- Keeps a chain sprocket in its chain's plane on a robot's wheel axle.
- Datum: the outer face of the hull's side; distances run inboard along the axle.
- Axle: 20 mm diameter.
- Sprocket: 25 mm long with a 37 mm hub. Its far end must stay at 42 mm.
- On the other side sits a DIN 471 circlip for 20 mm, whose groove ends at 5.3 mm. Its ring is about 24 mm across.
- It carries side force from the chain only; a key takes the torque.
- Inside a closed hull, with some chain oil.
- 180 a year.

The length follows from the stack: 42 − 25 − 5.3 = 11.7 mm. It is the one dimension that matters, because it places the teeth.

Only light side force passes through the ring, so 6061 bar is strong enough, and it turns quickly and needs no rust protection. The 20.5 mm bore slides over the axle without binding. I chose 25 mm outside so that the end face covers the full width of the circlip's ring, and the wall is then 2.25 mm. Both outer edges have a 0.3 mm chamfer. The two ends are alike, so the spacer cannot be fitted the wrong way round.

CAD program (build123d, mm):

```python
"""Sprocket spacer. Sets a sprocket in line with its chain.

z = 0 is the end at the sprocket, 17 mm inboard of the hull's outer face, and z runs outboard.
AXLE_BEARINGS and SPROCKET_AT are measured from that face, negative inboard.
"""

import math
from build123d import *

SPROCKET_L = 25
AXLE_D = 20
AXLE_BEARINGS = (-4, 22)
COLLAR_D = 25
SPROCKET_AT = -42


def outline(plane, corners):
    """A face through the corners (u, v) or (u, v, radius)."""
    if sum(a[0] * b[1] - b[0] * a[1] for a, b in zip(corners, corners[1:] + corners[:1])) < 0:
        corners = corners[::-1]
    points, turns, edges = [Vector(c[0], c[1]) for c in corners], [], []
    for k, corner in enumerate(corners):
        p, r = points[k], corner[2] if len(corner) > 2 else 0
        back, ahead = (points[k - 1] - p).normalized(), (points[(k + 1) % len(points)] - p).normalized()
        half = math.radians(back.get_angle(ahead)) / 2
        turns.append((p + back * r / math.tan(half), p + (back + ahead).normalized() * (r / math.sin(half) - r), p + ahead * r / math.tan(half)) if r else (p,))
    for turn, following in zip(turns, turns[1:] + turns[:1]):
        if len(turn) == 3:
            edges.append(Edge.make_three_point_arc(*turn))
        if (following[0] - turn[-1]).length > 1e-6:
            edges.append(Edge.make_line(turn[-1], following[0]))
    return Face(Wire(edges)).moved(plane.location)


def section(corners):
    """Half section (radius, z) of a piece that is turned about z."""
    return outline(Plane.XZ, corners)


length, bore, r = AXLE_BEARINGS[0] - 1.3 - SPROCKET_AT - SPROCKET_L, AXLE_D / 2 + 0.25, COLLAR_D / 2
with BuildPart() as part:
    revolve(section([(bore, 0), (r - 0.3, 0), (r, 0.3), (r, length - 0.3), (r - 0.3, length), (bore, length)]), Axis.Z)

result = part.part
```
